Inside a robot's wrist, two equal gears with 27 teeth, module 2, 20° and 16 mm wide stand 108 mm apart. The part wanted sits midway and passes the drive from one to the other, 45 N·m at peak, in both directions and at up to 1,500 rpm in grease. It turns on a fixed pin through a ball bearing of 12 x 32 x 10 mm, which lies 4 to 14 mm above the gears' lower face. The housing floor is 4 mm below that face, and a cover leaves 12 mm free above the gears. Hardened teeth can't be ground here. Annual quantity: 2,000.

At 54 mm from each neighbour, module 2 gives 27 teeth again, so the tip is Ø58. The width stays 16 mm to match.

The peak tooth force is 45 / 0.027 = 1,670 N, or about 150 MPa at the root. An idler's teeth bend both ways in each turn, so I use 16MnCr5, hobbed and case-hardened.

The bearing is pressed into a Ø32 bore from below, up to a 2 mm lip at the top. A circlip in a groove under it holds it the other way, so the gear can't creep along its bearing when the load reverses. The groove leaves over 7 mm of steel below the tooth roots. Both lip and circlip stay within the gear's width, clear of the floor.

The bore is ground after hardening, since it sets how true the gear runs. The teeth stay as hobbed.

The teeth are 3.06 mm thick at the pitch circle, measured after hardening, which is 0.08 mm under half the pitch. The neighbours' are 3.12 mm, only 0.02 mm under it, so each mesh has 0.10 mm of backlash. Unground teeth of this module need about that much, or they can bind where runout and hardening distortion add up. If this gear's teeth were as thick as its neighbours', only 0.04 mm would be left.

The part in CadQuery (millimetres):

```python
"""Idler gear."""

import math
import cadquery as cq


def polar(radius, angle):
    return radius * math.cos(math.radians(angle)), radius * math.sin(math.radians(angle))


def housing(size):
    return (BEARINGS[size][1] - TIGHT) / 2


BEARINGS = {"6201": (12, 32, 10)}
TIGHT = 0.011  # k5 or N7: one ring of each bearing is pressed on the bench, and the other slides into its place


def tip(gear):
    module, teeth = gear
    return module * (teeth / 2 + 1)


TRANSFER = (2, 27)  # module, teeth
TRANSFER_W = 16
IDLER = [(housing("6201"), 0), (tip(TRANSFER), 0), (tip(TRANSFER), TRANSFER_W), (13.5, TRANSFER_W), (13.5, 14), (housing("6201"), 14)]
IDLER_CLIP = {"groove": 33.7, "slot": 1.3, "z": 2.7}  # z: where the groove begins


def flank(gear, thinner, radii):
    """Half of a 20 degree involute tooth's angle, at each radius."""
    module, teeth = gear
    pitch_r = module * teeth / 2
    base_r = pitch_r * math.cos(math.radians(20))
    involute = lambda r: math.tan(a := math.acos(min(base_r / r, 1))) - a
    return [math.degrees((math.pi * module / 2 - thinner) / (2 * pitch_r) + involute(pitch_r) - involute(r)) for r in radii]


def backlash(gear):
    return 0.04 * gear[0]  # the neighbours' teeth give only 0.02, and an unground mesh needs about 0.1


def toothed(gear):
    """The outline of a spur gear, a tooth on +x."""
    module, teeth = gear
    root, top = tip(gear) - 2.25 * module, tip(gear)
    start = module * teeth / 2 * math.cos(math.radians(20))
    middle = (start + top) / 2
    halves, step = flank(gear, backlash(gear), [start, middle, top]), 360 / teeth
    sketch = cq.Workplane("XY").moveTo(*polar(root, -halves[0]))
    for k in range(teeth):
        angle = k * step
        sketch = (
            sketch.lineTo(*polar(start, angle - halves[0]))
            .threePointArc(polar(middle, angle - halves[1]), polar(top, angle - halves[2]))
            .lineTo(*polar(top, angle + halves[2]))
            .threePointArc(polar(middle, angle + halves[1]), polar(start, angle + halves[0]))
            .lineTo(*polar(root, angle + halves[0]))
        )
        if k < teeth - 1:
            sketch = sketch.lineTo(*polar(root, angle + step - halves[0]))
    return sketch.close()


blank = (
    cq.Workplane("XZ")
    .polyline(IDLER)
    .close()
    .revolve(360, (0, 0, 0), (0, 1, 0))
    .faces("<Z or >Z")
    .edges()
    .chamfer(0.5)
)
clip_groove = cq.Workplane("XY", origin=(0, 0, IDLER_CLIP["z"])).circle(IDLER_CLIP["groove"] / 2).extrude(IDLER_CLIP["slot"])

result = blank.cut(clip_groove).intersect(toothed(TRANSFER).extrude(TRANSFER_W))
```
